Fifty times a year we need the cover for the rear half of a round mobile robot's base. Heights are from the floor, radii from the base's middle. It meets the front half on the cross line through that middle, with a 0.5 mm gap. Four mounting blocks, 20 mm wide, at 28 and 63 degrees either side of the rear, must meet its inside between 87 and 105 mm high; their faces lean 3 degrees and lie at a mean radius of 305 mm. A light band stands on its top at 169 mm, between radii of 263 and 275.5 mm. Inside, casters sweep to 287 mm behind the middle, and the wheels' ends reach 275 mm to each side. Stay within a radius of 320 mm and clear 5 mm sills and 3 degree ramps. It takes knocks from shoes and trolleys.

A shell this large in such numbers is a job for vacuum forming: one simple mould, and 3 mm ABS that stands knocks.

The wall starts at a radius of 311 mm, 35 mm above the floor, which clears sills and ramps. It leans in by 3 degrees, to match the blocks and to release from the mould. Flats at 293 mm trim the rear and the sides; inside the rear one about 2.5 mm remain to the casters' sweep.

At 113 mm the wall turns in to a shoulder that ends at 278.5 mm, just outside the light band. The top closes inwards as a flat lip, which the router opens to a radius of 256 mm, so the band has a seat and the rim stays stiff. The knee has a radius of 18 mm and the flats' edges 15 mm, so that the sheet doesn't thin at sharp corners. The joint edge is cut 0.25 mm short of the cross line, half of the gap.

The model, in build123d:

```python
"""Rear skirt."""

import functools
import math
from build123d import *

WALL, DRAFT = 3, 3
SEAM = 0.5  # shadow gap between two covers
SKIRT_LOW, SKIRT_KNEE, SKIRT_TOP = 35, 113, 169
SKIRT_R, SKIRT_FLAT, SKIRT_NECK_R, SKIRT_OPEN_R = 311, 293, 278.5, 256
KNEE_RADIUS, FLAT_RADIUS, LIP_RADIUS = 18, 15, 6
UP = (Align.CENTER, Align.CENTER, Align.MIN)


def tan(degrees):
    return math.tan(math.radians(degrees))


def leaning(low, high, inset):
    """The line through two points (radius, height), moved into the wall: the radius that it has at a height."""
    slope = (high[0] - low[0]) / (high[1] - low[1])
    return lambda z: low[0] + (z - low[1]) * slope - inset * math.hypot(1, slope)


def knee(lower, upper):
    """Where two such lines meet."""
    z = (upper(0) - lower(0)) / (lower(1) - lower(0) - upper(1) + upper(0))
    return lower(z), z


def flat_planes(distance, z, draft):
    return [Plane((x * distance, y * distance, z), z_dir=(x, y, tan(draft))) for x, y in ((1, 0), (0, 1), (-1, 0), (0, -1))]


def flat_edges(part, low, high):
    """The edges round the flats of a base cover, without those at its two ends."""
    flats = [f for f in part.faces().filter_by(GeomType.PLANE) if abs(f.normal_at().Z) < 0.2]
    return [e for f in flats for e in f.edges() if low + 0.1 < e.center().Z < high - 0.1]


@functools.cache
def skirt_body(inset=0, past=0):
    """The whole skirt as a solid; with an inset, the room inside it."""
    low, top = SKIRT_LOW - past, SKIRT_TOP - inset
    corner = (SKIRT_R - (SKIRT_KNEE - SKIRT_LOW) * tan(DRAFT), SKIRT_KNEE)
    side, shoulder = leaning((SKIRT_R, SKIRT_LOW), corner, inset), leaning(corner, (SKIRT_NECK_R, SKIRT_TOP), inset)
    with BuildPart() as body:
        with BuildSketch(Plane.XZ) as profile:
            Polygon((0, low), (side(low), low), knee(side, shoulder), (shoulder(top), top), (0, top), align=None)
            fillet(profile.vertices().group_by(Axis.Y)[1], KNEE_RADIUS - inset)
            fillet(profile.vertices().group_by(Axis.Y)[-1].sort_by(Axis.X)[-1], LIP_RADIUS - inset)
        revolve()
        for flat in flat_planes(SKIRT_FLAT - inset, SKIRT_LOW, DRAFT):
            split(bisect_by=flat, keep=Keep.BOTTOM)
        fillet(flat_edges(body.part, low, top), FLAT_RADIUS - inset)
    return body.part


@functools.cache
def skirt_half():
    with BuildPart() as skirt:
        add(skirt_body())
        add(skirt_body(WALL, 10), mode=Mode.SUBTRACT)
        split(bisect_by=Plane.XZ.offset(SEAM / 2))
        Cylinder(SKIRT_OPEN_R, 2 * SKIRT_TOP, align=UP, mode=Mode.SUBTRACT)
    return skirt.part


with BuildPart() as skirt:
    add(skirt_half())

result = skirt.part
```
